Fourteen posts of the furnace line stand on levelling feet, and this part joins post and foot. We need 168 a year, 14 for each machine.

The post is a square stainless tube, 50 mm outside and 44 mm inside. It is cut off square and ends 15 mm above the floor. The foot has an M16 stainless stud on the post's axis, whose tip stands 60 mm above the floor at the nominal setting. It must be free to go further up into the post while the cabinet is levelled.

The furnace cabinet is the heaviest, at about 1225 kg by estimate. On an uneven floor two feet may carry all of it, so allow 1225 × 9.81 / 2 = 6 kN on one. The posts are wiped down with water and alcohol. Once in place, the part is never taken out.

The part has to pass 6 kN from an M16 stud into a thin-walled tube. I make it a square plug, laser-cut from 20 mm plate and tapped, and weld it into the post's end. It is 304, like the post, so it welds without trouble and does not rust when the frame is washed. The stud is stainless too, and such threads can seize when they are turned dry under load, so it gets anti-seize paste before it is screwed in.

The plug is 43.8 mm square in a 44 mm tube. At nominal size that leaves 0.1 mm a side, and the stud still stands on the post's axis. Not every tube will take the plug as cut: a 3 mm wall may be out by 10%, which is 0.3 mm a side, and there may be a weld seam inside. So a plug is tried in each post's end before welding, and where it is tight, the seam and the plug's sides are ground until it slides in. Its corners have a radius of 2 mm.

The thickness gives 20 mm of thread, 1.25 times the stud's diameter. Over a cylinder at the thread's root the shear is 6000 / (π × 13.5 × 20) = 7 MPa, which is low for this steel. The thread goes right through, because the stud's tip already stands 25 mm above the plug and must be able to rise.

The model, in build123d:

```python
"""Foot plug. z = 0 is its underside, flush with the post's end and 15 mm above the floor."""

from functools import cache
from build123d import *

CUT = Mode.SUBTRACT
UP = Vector(0, 0, 1)
POST = 50
POST_WALL = 3
PLUG_T, PLUG_PLAY = 20, 0.2  # the plugs that the feet screw into


def slab(w, h, z, spots=((0, 0),), mode=Mode.ADD, corner=0):
    """Rectangles about the spots, over the range z."""
    if corner:
        with BuildSketch(Plane.XY.offset(min(z))) as outline:
            with Locations(*spots):
                RectangleRounded(w, h, corner)
        extrude(outline.sketch, abs(z[1] - z[0]), dir=UP, mode=mode)
    else:
        with Locations(*[(u, v, sum(z) / 2) for u, v in spots]):
            Box(w, h, abs(z[1] - z[0]), mode=mode)


def disc(d, z, spots=((0, 0),), mode=Mode.ADD):
    """Circles about the spots, over the range z."""
    with Locations(*[(u, v, sum(z) / 2) for u, v in spots]):
        Cylinder(d / 2, abs(z[1] - z[0]), mode=mode)


def foot_plug(wall):
    with BuildPart() as part:
        slab(POST - 2 * wall - PLUG_PLAY, POST - 2 * wall - PLUG_PLAY, (0, PLUG_T), corner=2)
        disc(16, (0, PLUG_T), mode=CUT)  # M16
    return part.part


@cache
def make_foot_plug():
    return foot_plug(POST_WALL)


result = make_foot_plug()
```
